- Closes the service opening over the screw track of a small feeder. It must come off quickly when a screw jams.
- Datum: x along the case, y from its middle, z from its underside.
- Case profile under it: top at z = 203 up to x = 168, riser down to z = 166, step back to x = 216, then the end face down.
- Opening: from x = 140 over the top and step, and down the end face to z = 44; y from −35 to the far side plate, whose outer face is y = 80.
- Threads for two M4 screws in the end face: y = −10 and 50, z = 32.
- Keep clear of a regulator's collar, 28 mm across, at (190, −55), and of the hopper's lid, which ends at x = 131.
- Load: handling only. Dry indoor air.
- 200 a year.

The cover is one strip of 1.5 mm DC01 with three bends, matching the steps of the case. It steps down over the riser without gripping it, and is held by two screws alone, both in the end face where a key reaches them easily.

Three bends and four faces never match exactly. The cover therefore touches only the top and the end face, and stands 0.5 mm off the riser and the step. Its holes are 5.5 mm for M4 screws, which takes up 0.75 mm of error each way.

It overlaps the opening by 4 mm at the front and the near side. More on the near side would run under the regulator's collar, which is 2 mm away. On the end face it reaches down to z = 22, below the screws. On the far side it lies on the side plate's edge and ends flush with it. It is laser cut, bent and tumbled, as hands lift it off, and then painted black, as bare DC01 rusts where hands touch it.

The part in FreeCAD (millimetres):

```python
"""Track cover. Lies on the case's top and end face, held by two screws. With it off, the screw track can be reached from above, and the hopper stays full."""

import math
import FreeCAD as App
import Part
from FreeCAD import Vector

CLEAR = {3: 3.4, 4: 4.5, 5: 5.5, 6: 6.6, 8: 9, 10: 11}  # ISO 273 clearance holes
SKIN = 1.5  # sheet thickness
BEND_R = 2  # inside radius on the brake
FEEDER_W = 160
FEEDER_H, FEEDER_LEDGE, FEEDER_END = 203, 166, 216
FEEDER_OUTLINE = [(-31, 0), (-78, 43), (-78, 147), (-32, FEEDER_H), (168, FEEDER_H), (168, FEEDER_LEDGE), (FEEDER_END, FEEDER_LEDGE), (FEEDER_END, 0)]
TRACK_OPENING = (140, -35, 44)  # the case is open over the screw track, from this x, y and z on
TRACK_LAP, TRACK_PLAY, TRACK_SCREWS_Y, TRACK_SCREW_Z, TRACK_FOOT = 4, 0.5, (-10, 50), 32, 10  # its cover lifts off when two screws are out
LEFT = Vector(-1, 0, 0)


def outline(*points):
    """A closed face through the points; a third number rounds that corner."""
    corners = [Vector(p[0], p[1], 0) for p in points]
    starts, ends, arcs = [], [], []
    for i, corner in enumerate(corners):
        r = points[i][2] if len(points[i]) > 2 else 0
        if not r:
            starts.append(corner)
            ends.append(corner)
            arcs.append([])
            continue
        back = (corners[i - 1] - corner).normalize()
        ahead = (corners[(i + 1) % len(corners)] - corner).normalize()
        half = back.getAngle(ahead) / 2
        start = corner + back * (r / math.tan(half))
        end = corner + ahead * (r / math.tan(half))
        middle = corner + (back + ahead).normalize() * (r / math.sin(half) - r)
        starts.append(start)
        ends.append(end)
        arcs.append([Part.Arc(start, middle, end).toShape()])
    edges = []
    for arc, a, b in zip(arcs, ends, starts[1:] + starts[:1]):
        edges += arc + [Part.LineSegment(a, b).toShape()]
    return Part.Face(Part.Wire(edges))


def strip(points, t, r=BEND_R):
    """The section of a bent sheet: one face runs through the points, the metal lies to its left; a third number is that bend's inside radius."""
    ways = [Vector(b[0] - a[0], b[1] - a[1], 0).normalize() for a, b in zip(points, points[1:])]
    face, back = [], []
    for point, before, after in zip(points, ways[:1] + ways, ways + ways[-1:]):
        turn, inside = before.cross(after).z, point[2] if len(point) > 2 else r
        shift = Vector(-before.y - after.y, before.x + after.x, 0) * (t / (1 + before.dot(after)))
        bent = abs(turn) > 1e-9
        face.append((point[0], point[1], bent * (inside + t * (turn > 0))))
        back.append((point[0] + shift.x, point[1] + shift.y, bent * (inside + t * (turn < 0))))
    return outline(*face, *back[::-1])


FEEDER_SEAM = (FEEDER_OUTLINE[4][0], FEEDER_H - 14)  # a point on the case's riser; only its x is used here
TRACK_SCREWS = [(y, TRACK_SCREW_Z) for y in TRACK_SCREWS_Y]

(x, y, _), riser, ledge, foot = TRACK_OPENING, FEEDER_SEAM[0] + TRACK_PLAY, FEEDER_LEDGE + TRACK_PLAY, TRACK_SCREW_Z - TRACK_FOOT
section = strip([(x - TRACK_LAP, FEEDER_H), (riser, FEEDER_H), (riser, ledge), (FEEDER_END, ledge), (FEEDER_END, foot)], SKIN)
section.Placement = App.Placement(Vector(0, y - TRACK_LAP, 0), App.Rotation(Vector(1, 0, 0), 90))
cover = section.extrude(Vector(0, FEEDER_W / 2 - (y - TRACK_LAP), 0))
for py, pz in TRACK_SCREWS:
    cover = cover.cut(Part.makeCylinder(CLEAR[5] / 2, SKIN, Vector(FEEDER_END + SKIN, py, pz), LEFT))

result = cover
Part.show(result)
```
